A gear motor's plastic shaft, 5.4 mm round with 3.7 mm across its flats, must carry a leg's hip pin round at 7.5 mm from its axis. The flats are 8 mm long, and a spacer takes the inner 4 mm. The leg runs 0.15 mm beyond the shaft's tip, so nothing may stand out past it. The hip pin ends in a flat tenon, 6 x 4 mm, and must not rock. In the same plane an arm's edge passes 14.7 mm from the axis. The motor stalls at 0.04 N m, but a child leaning on the toy can turn the crank with 0.08. Assembly is by hand and dry, with the pin pressed in on a bench first. Our laser shop would make 6,000 a year.

Exactly 4 mm of flat is left on the shaft, so a laser-cut plate of 4 mm MDF ends flush with the tip and the leg passes.

The plate is 18.5 x 15 mm with 4.5 mm corners. Its farthest point sweeps 13.5 mm, which clears the arm by 1.2 mm. About 3.5 mm of board stays on either side of the pin's slot, both toward the bore and toward the end.

The bore's round parts are 0.1 mm tight and centre the shaft. Its flats carry the torque, with a crush rib on each. At worst 0.08 N m over a lever of 2.6 mm is 31 N on half a flat, about 4 MPa over 2 x 4 mm, which MDF takes.

The slot for the pin has six ribs: one at each end and two on each face. The pairs on the faces are what keep the pin from rocking.

The model, in build123d:

```python
"""Crank."""

from build123d import *

T = 4  # slots follow the thickness of each batch of board
GRIP = 0.35  # two crush ribs narrow a slot by this; 0.15 is left when slot and tab are each 0.1 off
FACE_GRIP = 0.2  # ribs that bear on a face which the laser has not cut; 0.1 is left at worst
RIB_R, LIGHT_RIB_R, RIB_INSET = 2, 1, 1.5  # the light ribs are those on a board's faces
EASE = 0.1
SNUG = 0.1  # the bore's round parts are this tight, across their diameter
SHAFT_D = 5.4
SHAFT_FLAT = 3.7
THROW, CRANK_W, CRANK_END, CRANK_R = 7.5, 15, 5.5, 4.5
TENON_W = 6


def ribbed(width, length, grip=GRIP, rib_r=RIB_R, ease=EASE):
    """A slot for a tab of this width along X, with a crush rib on each flank."""
    with BuildSketch() as slot:
        Rectangle(width + ease, length)
        with GridLocations(width - grip + 2 * rib_r, 0, 2, 1):
            Circle(rib_r, mode=Mode.SUBTRACT)
    return slot.sketch


def mortise(width, grip=GRIP):
    """A closed slot for a tenon of this width along X: a rib on each of its edges, and two on each face so that it cannot rock."""
    with BuildSketch() as slot:
        add(ribbed(width, T + EASE, grip))
        with GridLocations(width - 2 * RIB_INSET, T - FACE_GRIP + 2 * LIGHT_RIB_R, 2, 2):
            Circle(LIGHT_RIB_R, mode=Mode.SUBTRACT)
    return slot.sketch


with BuildPart() as crank:
    with BuildSketch():
        with Locations((THROW / 2, 0)):
            RectangleRounded(THROW + 2 * CRANK_END, CRANK_W, CRANK_R)
        with Locations((THROW, 0)):
            add(mortise(TENON_W), rotation=90, mode=Mode.SUBTRACT)
    extrude(amount=T / 2, both=True)
    with BuildSketch():  # pressed on the TT motor's shaft, 5.4 with 3.7 across the flats
        Circle((SHAFT_D - SNUG) / 2)  # centres it; the flats carry the torque
        add(ribbed(SHAFT_FLAT, SHAFT_D, ease=0), mode=Mode.INTERSECT)
    extrude(amount=T / 2, both=True, mode=Mode.SUBTRACT)

result = crank.part
```
